A strut is needed to prop each of the lamp's two legs, so 2,000 a year.

It lies against the flat side of the base and rises at 58°. Two M5 screws hold its lower end to the base, 55 mm apart along its length. The lowest one passes through a 13 mm spacer that stands against the base's side. An M5 screw joins its top to the leg, 247 mm from the lowest screw. The leg's inner face is 29 mm out from the base's side, and a 13 mm spacer fills the space between leg and strut, so the strut's outer face must be 16 mm out. The joint's nut goes on the strut's inner side.

A hard push on the lamp's head puts about 100 N along the strut, either way. It stands in dry rooms, in plain view.

At 100 N strength settles little; position does. A 16 mm tube lying on the base brings its outer face exactly to the spacer. I use 16 × 1.5 mm galvanised tube of soft steel, which folds flat without cracking.

Both ends are pressed shut into flats 3 mm thick, about 24 mm wide and 36 mm long, flush with the tube's outer side. That leaves 13 mm behind the top flat for the nut, and 13 mm behind the bottom flat for the spacer on the lowest screw. Beside the 5.5 mm hole the flat still has (24.3 - 5.5) × 3 = 56 mm², so 100 N makes under 2 MPa of straight pull. The leg's middle lies 22.5 mm out from the flat's. The flat is two 1.5 mm walls, which may slide on each other. If it alone took that lever, 100 × 22.5 = 2,250 N·mm on 2 × 18.8 × 1.5² / 6 = 14 mm³ would add 160 MPa. Soft steel yields at about 200 MPa, so the flat holds.

The lowest hole is in the flat, 24 mm from the end, and the second passes through the round tube. The strut is straight, 285 mm long, and fits either side of the lamp. It is sawn, pressed and drilled in a jig.

The part in CadQuery (millimetres):

```python
"""Front strut, stood upright: z runs up the tube's axis from its lower end and x points outward.

The side of the base (the box, below) is at x = -8, and the lowest screw at z = 24.
"""

from math import acos, asin, atan2, degrees, pi, radians, sin
import cadquery as cq

T = 1.5  # the bowl's aluminium sheet
CLEAR = {4: 4.5, 5: 5.5, 6: 6.6}  # clearance drills
BOX_W = 330
BOX_D = 280
TILT = 39  # above the level
NECK, WAIST, MOUTH = (107, 17), (205, 190), (240, 293)
RIPPLE_H = 0.3
SCREW_DROP, SCREWS_AT = 109, (95, 354)
HEAD = cq.Location((0, *SCREWS_AT), (1, 0, 0), 90 - TILT) * cq.Location((0, SCREW_DROP, -WAIST[1]))
BOWL = cq.Edge.makeThreePointArc(*[cq.Vector(r, 0, z) for r, z in (NECK, WAIST, MOUTH)])
SCREW_CLOCK = cq.Location((0, 0, 0), (0, 0, 1), -degrees(asin(SCREW_DROP / WAIST[0])))
WALL_POINT = cq.Vector((SCREW_CLOCK * cq.Location((WAIST[0], 0, WAIST[1]))).toTuple()[0])
BOWL_CENTER = cq.Vector((SCREW_CLOCK * cq.Location(BOWL.arcCenter())).toTuple()[0])
WALL_NORMAL = (WALL_POINT - BOWL_CENTER).normalized()
WALL_T = T + 1.5 * RIPPLE_H  # over the ripples
TUBE_D = 16
TUBE_WALL = 1.5
FLAT_T = 2 * TUBE_WALL  # the ends are pressed right shut and cut square
FLAT_W, FLAT_RUN = pi * (TUBE_D - TUBE_WALL) / 2 + TUBE_WALL, 1.2 * TUBE_D
FLAT_L, SPACER_L = 36, TUBE_D - FLAT_T
JOGGLE = TUBE_D + SPACER_L
LEG_OUT = TUBE_D + JOGGLE  # from the box's side to the leg's outer face
ARM_T = 4
ARM_BEND_R = 6
PIVOT_ON_EAR = (20, 15)
WASHER_T = 1.6
EAR_OUT = LEG_OUT - FLAT_T - WASHER_T  # from the box's side to the ear's outer face
EAR_BEND = 180 - degrees(acos(WALL_NORMAL.x))
WEB_AT = WALL_POINT + WALL_NORMAL * WALL_T
BEND_OUT_R = ARM_BEND_R + ARM_T
EAR_FOLD = (BOX_W / 2 + EAR_OUT - WEB_AT.x - BEND_OUT_R * (1 + WALL_NORMAL.x)) / sin(radians(EAR_BEND))  # from the bowl screw
EAR = cq.Location((0, EAR_FOLD, BEND_OUT_R), (1, 0, 0), EAR_BEND) * cq.Location((0, 0, -BEND_OUT_R))
ARM = HEAD * cq.Location(cq.Plane(WEB_AT, (0, -WALL_NORMAL.z, WALL_NORMAL.y), WALL_NORMAL))  # z outward
LOW_HOLE, HOLE_PITCH, TOP_HOLE = 24, 55, 14
FRONT_SCREW, STRUT_ANGLE = (28, 37), 58
REAR_SCREW = (BOX_D - FRONT_SCREW[0], FRONT_SCREW[1])
PIVOT = (ARM * EAR * cq.Location((*PIVOT_ON_EAR, 0))).toTuple()[0][1:]
LEG_ANGLE = degrees(atan2(PIVOT[1] - REAR_SCREW[1], PIVOT[0] - REAR_SCREW[0]))
CROSSING = (REAR_SCREW[0] - FRONT_SCREW[0]) / sin(radians(LEG_ANGLE - STRUT_ANGLE))
STRUT_JOINT = LOW_HOLE + CROSSING * sin(radians(LEG_ANGLE))  # where the two tubes cross, along the strut
STRUT_L = STRUT_JOINT + TOP_HOLE

LOW_HOLES = [(LOW_HOLE, CLEAR[5]), (LOW_HOLE + HOLE_PITCH, CLEAR[5])]  # (height along the tube, diameter)
STRUT_HOLES = [*LOW_HOLES, (STRUT_JOINT, CLEAR[5])]

round_from, flush = FLAT_L + FLAT_RUN, (TUBE_D - FLAT_T) / 2


def transition(end, inset):
    """The run from the flat to the round, drawn in by inset."""
    return (
        cq.Workplane(end)
        .workplane(offset=FLAT_L)
        .moveTo(flush, 0)
        .slot2D(FLAT_W - 2 * inset, FLAT_T - 2 * inset, 90)
        .workplane(offset=FLAT_RUN)
        .circle(TUBE_D / 2 - inset)
        .loft(combine=False)
    )


tube = (
    cq.Workplane("XY", origin=(0, 0, round_from))
    .circle(TUBE_D / 2)
    .circle(TUBE_D / 2 - TUBE_WALL)
    .extrude(STRUT_L - 2 * round_from)
)
for end in (cq.Plane((0, 0, 0), (1, 0, 0), (0, 0, 1)), cq.Plane((0, 0, STRUT_L), (1, 0, 0), (0, 0, -1))):
    flat = cq.Workplane(end).moveTo(flush, 0).slot2D(FLAT_W, FLAT_T, 90).extrude(FLAT_L)
    tube = tube.union(flat).union(transition(end, 0)).cut(transition(end, TUBE_WALL - 0.05))
for z, d in STRUT_HOLES:
    tube = tube.cut(cq.Workplane("YZ").moveTo(0, z).circle(d / 2).extrude(LEG_OUT, both=True))

result = tube
```
